Under a small indoor quadcopter lies a circuit board that needs a removable floor. Heights in mm are from the floor's outer face; x is across, y runs to the tail.

- The opening is 49.2 wide at y -15 and 41.4 at y 0, and runs from y -34.7 to a hollow tail edge at y 31.5.
- Six posts, 3.5 in diameter with 1.3 pilot holes, end at height 4.3: (±14.5, -31), (±18.3, -9.7), (±14.5, 26.5). They pass through the board, whose underside is at 5.9. The board must be held firmly against shoulders above it.
- A camera with a 5 mm lens at (0, -11.5) and a rangefinder at (7.4, -11.5) look down.
- A pressure sensor at (8.6, 26.3), face at 4.9, needs a 2.5 thick foam pad held against it.
- Wall notches must be closed up to 2.8 under a USB socket (+x side, y 0, notch 9.7 wide at the floor's outer face) and 3.2 under a button (tail, x 0, notch 8.4 wide there). Both notches narrow upward by 4° a side.
- The board's heat must escape.
- 3,000 a year.

Holding the board decides this part. Six bosses, 5.7 mm across, rise from a 0.9 mm floor to the board's underside and press it round the posts. Inside each boss the cover stays 0.2 mm short of the post's end, so the screw clamps the board before the cover can touch the post. Screws of 1.7 x 5 mm sit in recesses 2.9 mm deep, which leaves 3.6 mm of the screw in the post.

The camera gets an open 6 mm hole and the rangefinder a 5 x 7.5 mm window, with no pane to scratch or reflect. Six slots of 1.5 x 22 mm let out heat. A ring 2.3 mm high carries the foam pad and squeezes it by about a third. Two tapered tongues fill the wall notches under socket and button.

PC-ABS is tough enough for a floor that takes knocks. All features stand along one direction, so the injection mould needs no slides.

The part in build123d (millimetres):

```python
"""Belly cover. The floor's outer face lies at z = 10.5, so heights here are 10.5 more than in the brief."""

from functools import cache
from build123d import *

DRAFT = 0.6  # the tongues' outer faces lean so that they leave the mould
SHUT = 4  # taper of the tongues' sides, the same as that of the wall's notches
SKIN = 0.9
LOW = (Align.CENTER, Align.CENTER, Align.MIN)
SIDES = (-1, 1)
NOSE = [(7.7, -44.5), (12.8, -39.5), (18.2, -37.5)]
CHEEK, SHOULDER, WAIST, HIP, HAUNCH = (22.8, -26.8), (25.7, -15), (21.8, 0), (23.9, 11.8), (22, 27.5)
TAIL_CORNER, TAIL = (18.4, 38.2), (0, 32.6)
CORNER_R = 1.0
BELLY_Z = 10.5
WALL = 1.1  # at its free edges
USB_NOTCH = 8.8
USB_SILL = 13.3
BULKHEAD_Y = -34.7
POST_D = 3.5
POSTS = [(s * x, y) for x, y in ((14.5, -31), (18.3, -9.7), (14.5, 26.5)) for s in SIDES]  # on six the board rings at 750 Hz, the rotors turn at 500 at most
ARM_Z = 14.6
BOARD_Z = 16.4
POST_Z = BOARD_Z - 1.6
POST_HOLE = POST_D + 0.2
FLOW_AT = (0, -11.5)
FLOW_LENS = (5, 2)
RANGER_AT, RANGER_WINDOW = (7.4, -11.5), (5, 7.5)
BARO_AT, BARO_FOAM, BARO_SEAT = (8.6, 26.3), (5, 5, 2.5), 2.3
SWITCH_AT = (0, 28)
SWITCH = (4.2, 2.8, 1.4)
PLUNGER = (2.5, 0.75, 0.8)
FLOOR_TOP = BELLY_Z + SKIN
COVER_PLAY, GATE_GAP = 0.2, 0.5
BOSS_D, HEAD_ROOM, HEAD_Z = 5.7, 3.7, POST_Z - 1.4
VENT, VENT_PITCH, VENT_COUNT, VENT_Y = (1.5, 22), 3.2, 6, 8
BUTTON, BUTTON_FLANGE, BUTTON_Z = (7, 3.4, 1.9), (10.4, 2.3, 1.2), 15.6  # width, height and depth
BUTTON_GAP = 0.3  # idle travel, so that no stack of tolerances holds the switch pressed
BUTTON_Y = SWITCH_AT[1] + SWITCH[1] / 2 + PLUNGER[1] + BUTTON_GAP + BUTTON_FLANGE[2]
SCREW_D = 1.7


def level(z):
    return Plane.XY.offset(z)


def body_plan(inset=0):
    """The body's outline, moved inward by inset."""
    flip = lambda p: (-p[0], p[1])
    with BuildSketch() as plan:
        with BuildLine():
            Polyline(*map(flip, NOSE[::-1]), *NOSE)
            for arc in ((NOSE[-1], CHEEK, SHOULDER), (SHOULDER, WAIST, HIP), (HIP, HAUNCH, TAIL_CORNER)):
                ThreePointArc(*arc)
                ThreePointArc(*map(flip, arc))
            ThreePointArc(TAIL_CORNER, TAIL, flip(TAIL_CORNER))
        make_face()
        if inset:
            offset(amount=-inset, kind=Kind.INTERSECTION)
        fillet(plan.vertices(), CORNER_R if inset < WALL / 2 else CORNER_R / 2)
    return plan.face()


def drafted(face, z, to, taper=DRAFT):
    """A prism that is widest at z and narrows toward to."""
    with BuildPart() as prism:
        extrude(Pos(0, 0, z) * face, amount=to - z, dir=(0, 0, 1))
        draft(prism.faces() - prism.faces().filter_by(Plane.XY), level(z), taper if to > z else -taper)
    return prism.part


@cache
def make_belly_cover():
    # Shuts the board's room and clamps the board on its posts
    with BuildPart() as cover:
        with BuildSketch(level(BELLY_Z)):
            add(body_plan(WALL + COVER_PLAY))
            with Locations((0, BULKHEAD_Y + GATE_GAP)):
                Rectangle(80, 40, align=(Align.CENTER, Align.MAX), mode=Mode.SUBTRACT)
        extrude(amount=SKIN, dir=(0, 0, 1))

        # tongues that shut the wall's notches under the USB socket and under the button
        with BuildPart(mode=Mode.PRIVATE) as tongues:
            with BuildSketch(level(BELLY_Z)):
                with Locations((WAIST[0] - 0.7, 0)):
                    Rectangle(2, USB_NOTCH + 0.4)
            extrude(amount=USB_SILL - BELLY_Z, taper=SHUT)
            with BuildSketch(level(BELLY_Z)):
                with Locations((0, BUTTON_Y)):
                    Rectangle(BUTTON[0] + 0.9, 2.4)
            extrude(amount=BUTTON_Z - BUTTON[1] / 2 - COVER_PLAY - BELLY_Z, taper=SHUT)
            add(drafted(body_plan(0.1), BELLY_Z, ARM_Z), mode=Mode.INTERSECT)
        add(tongues.part)

        # screw bosses, whose rims press the board round the posts, and the seat of the barometer's foam
        with Locations(*[(*p, FLOOR_TOP) for p in POSTS]):
            Cone(BOSS_D / 2 + 0.06, BOSS_D / 2, BOARD_Z - FLOOR_TOP, align=LOW)
        with Locations(*[(*p, BELLY_Z) for p in POSTS]):
            Cone(HEAD_ROOM / 2 + 0.05, HEAD_ROOM / 2, HEAD_Z - BELLY_Z, align=LOW, mode=Mode.SUBTRACT)
            Cylinder(SCREW_D / 2 + 0.2, POST_Z, align=LOW, mode=Mode.SUBTRACT)
        with Locations(*[(*p, POST_Z - COVER_PLAY) for p in POSTS]):
            Cone(POST_HOLE / 2, POST_HOLE / 2 + 0.1, BOARD_Z - POST_Z + COVER_PLAY, align=LOW, mode=Mode.SUBTRACT)
        with BuildSketch(level(FLOOR_TOP)):
            with Locations(BARO_AT):
                Circle(BARO_FOAM[0] / 2 - 0.5)
                Circle(BARO_FOAM[0] / 2 - 0.5 - SKIN, mode=Mode.SUBTRACT)
        extrude(amount=BARO_SEAT)

        # vents, and open windows for flow camera and rangefinder
        with BuildSketch(level(BELLY_Z)):
            with Locations((0, VENT_Y)):
                with GridLocations(VENT_PITCH, 0, VENT_COUNT, 1):
                    SlotOverall(VENT[1], VENT[0], rotation=90)
            with Locations(FLOW_AT):
                Circle(FLOW_LENS[0] / 2 + 0.5)
            with Locations(RANGER_AT):
                RectangleRounded(*RANGER_WINDOW, 1.5)
        extrude(amount=SKIN, mode=Mode.SUBTRACT)
    return cover.part


result = make_belly_cover()
```
